Live circuit boards at up to 410 V sit in an earthed steel case. This part insulates the floor and both side walls from them. Datum: case's outer bottom left front corner, x right, y back, z up, in mm.
- Inner faces: floor z 0.8, left wall x 0.8. On the right, a rim and a latch leg have their inner face at x 66.4.
- The cover's underside is at z 38.8. Its left flange, x 0.8 to 1.6, hangs down to z 31 inside the left wall.
- Main board from y 31 back, x 2 to 65, underside z 4, with a screw ear further forward; solder tails reach z 2.8. An upright board's tails reach x 65.
- Standoffs of 4.2 mm pass through at (x, y) 6, 34.8 and 61, 93. Others stand at y 27.3 and 178.3.
- The latch leg, y 18 to 68 and above z 18, must be free to bend inwards.
- Contact springs on the left wall are 0.3 thick; ahead of y 38, above z 9.5, their tips swing in by 2 mm.
- The rear grille's flanges start at y 174.5.
- Flame class V-0; air to 70 °C. 200,000 a year.

A film takes the least room: the upright board's tails leave 1.4 mm to the right side. I use 0.25 mm V0 polycarbonate, cut flat on a steel-rule die and folded warm into a trough. Tails then clear it by 1.1 mm at the side and 1.75 mm at the floor.

The trough runs from y 31 to 173.5, so only two standoffs need holes, 4.4 mm across. It lies loose under the board and needs no fixing of its own.

The side walls change height where something moves. On the left the film stands 0.4 mm off the wall, over the contact springs, and ends at z 30.5, 0.5 mm below the cover's flange. Ahead of y 40 it drops to 8.5, below the springs' tips. On the right it stays at 17.5 as far as y 71, under the latch leg, and then rises to 37.4. The folds have a 1.6 mm outside radius, which keeps them clear of the case's bends.

The model, in CadQuery:

```python
"""Liner. Insulating trough under and beside the boards."""

import cadquery as cq

WIDTH = 68
T = 0.8  # the case's sheet thickness, and inside radius of its bends
R = 2 * T  # outside radius of the case's bends, and of the liner's folds
RIM_Z, SKIRT_Z = 6.5, 31  # the base's right rim and the cover's left flange
GRILLE_Y = 174.5
SPRING_Y = 50
SPRING_L = 12
LATCH_Z = 37.4
LATCH_RIVETS = [(53, 30.6), (63, 30.6)]
LATCH_FOOT = 18
LINER_T = 0.25
BOARD_Y = (31, 181.5)
BOARD_SCREWS, STANDOFF_D = [(6, 34.8), (61, 93), (61, 27.3), (6, 178.3), (50.5, 178.3)], 4.2


def block(x0, x1, z0, radius):
    """A block as long and as high as the liner, with its two long bottom edges rounded."""
    return (
        cq.Workplane("XY", origin=(x0, start, z0))
        .box(x1 - x0, end - start, LATCH_Z - z0, centered=False)
        .edges("|Y and <Z")
        .fillet(radius)
    )


def side(x, *corners):
    """Half the width from x to the right, with a wall's outline in y and z; its upper corners are rounded."""
    return (
        cq.Workplane("YZ", origin=(x, 0, 0))
        .polyline([(start, 0), (end, 0), *corners])
        .close()
        .extrude(WIDTH / 2)
        .edges("|X and (not <Z)")
        .fillet(1)
    )


start, end, latch, tips = BOARD_Y[0], GRILLE_Y - 1, LATCH_RIVETS[1][0] + 8, SPRING_Y - SPRING_L + 2
left, right = T + 0.4, WIDTH - R - 0.05  # the walls' outer faces

trough = block(left, right, T, R).cut(
    block(left + LINER_T, right - LINER_T, T + LINER_T, R - LINER_T)
)
walls = side(
    0, (end, SKIRT_Z - 0.5), (tips, SKIRT_Z - 0.5), (tips, RIM_Z + 2), (start, RIM_Z + 2)
).union(
    side(WIDTH / 2, (end, LATCH_Z), (latch, LATCH_Z), (latch, LATCH_FOOT - 0.5), (start, LATCH_FOOT - 0.5))
)
standoffs = cq.Workplane("XY").pushPoints(BOARD_SCREWS[:2]).circle(STANDOFF_D / 2 + 0.1).extrude(T + R)

result = trough.intersect(walls).cut(standoffs)
```
